The rotor core of a six-pole servo motor is 80 mm long and built from thin sheets, all alike. Design that sheet.

The core is pressed onto a shaft seat of 20.04 h5, and that fit alone carries 11 N m. Round the core lie four rings of six magnets, each an arc of 52° with an inner radius of 16.7 mm, glued on with 0.04 mm of adhesive. Each ring of magnets, with its 20 mm of core, is turned 5° from the one before. The sheets are stacked over two fixed pins and baked into one, and the same sheet must serve all four rings. Something has to space the magnets while the glue sets.

Top speed is 6,000 rpm. At 160 sheets a core, 12,000 motors a year need 1.92 million.

At almost two million a year this is a progressive-die part. I use 0.5 mm M400-50A, 160 to a core.

The rim has a radius of 16.66 mm, which leaves 0.04 for the glue. Six lugs, 2.1 wide and 0.8 high, stand between the magnets. The gap there is 8°, or 2.3 mm, so each magnet has about 0.1 of play on either side.

The 5° steps come from the stacking holes. The sheet has four pairs, 2 mm across at a radius of 13.4, and each ring goes over the pins by its own pair. Side by side, holes 5° apart would lie only 1.2 mm from each other and run together. The sheet repeats every 60°, so I move two of the pairs on by one and two poles. The closest holes then keep 1.5 mm of steel between them.

The bore is 20 H7, shaved after punching, because a plain punched edge is too rough and uneven for a fit of 0.01 to 0.04 mm.

The part in FreeCAD (millimetres):

```python
"""Rotor lamination."""

import math
import FreeCAD as App
import Part
from FreeCAD import Vector

SHEET = 0.5
SLOTS = 18
SLOT_PITCH = 360 / SLOTS
POLES = 6
MAGNET_RINGS = 4
MAGNET_T = 3
MAGNET_GLUE = 0.04
STAGGER = SLOT_PITCH / MAGNET_RINGS
ROTOR_D = 40
BAND_T = 0.3
CORE_BORE = 20
CORE_R = ROTOR_D / 2 - BAND_T - MAGNET_T
CORE_LUG = (2.1, 0.8)  # width and height of the lugs that space the magnets
STACKING_R, STACKING_D, STACKING_POLES = 13.4, 2, (0, 60, 120, 0)  # a pair of holes for each ring's turn on the stacking pins


def polar(radius, angle):
    return radius * math.cos(math.radians(angle)), radius * math.sin(math.radians(angle))


def circle_of(diameter, count, start):
    return [polar(diameter / 2, start + 360 * k / count) for k in range(count)]


def stacking_holes():
    """Each ring goes over the fixture's two pins by its own pair, which turns it on from the last by STAGGER."""
    return [hole for ring, pole in enumerate(STACKING_POLES) for hole in circle_of(2 * STACKING_R, 2, pole + ((MAGNET_RINGS - 1) / 2 - ring) * STAGGER)]


width, height = CORE_LUG
axis = Vector(0, 0, 1)

# the disc's seam is turned to lie under a lug
disc = Part.makeCylinder(CORE_R - MAGNET_GLUE, SHEET).rotated(Vector(), axis, 180 / POLES)
lug = Part.makeBox(2 * height, width, SHEET, Vector(CORE_R - height, -width / 2, 0))
lugs = [lug.rotated(Vector(), axis, (k + 0.5) * 360 / POLES) for k in range(POLES)]
sheet = disc.multiFuse(lugs).removeSplitter()

holes = [Part.makeCylinder(STACKING_D / 2, SHEET + 2, Vector(x, y, -1)) for x, y in stacking_holes()]
bore = Part.makeCylinder(CORE_BORE / 2, SHEET + 2, Vector(0, 0, -1))
sheet = sheet.cut([bore] + holes)

result = sheet
Part.show(result)
```
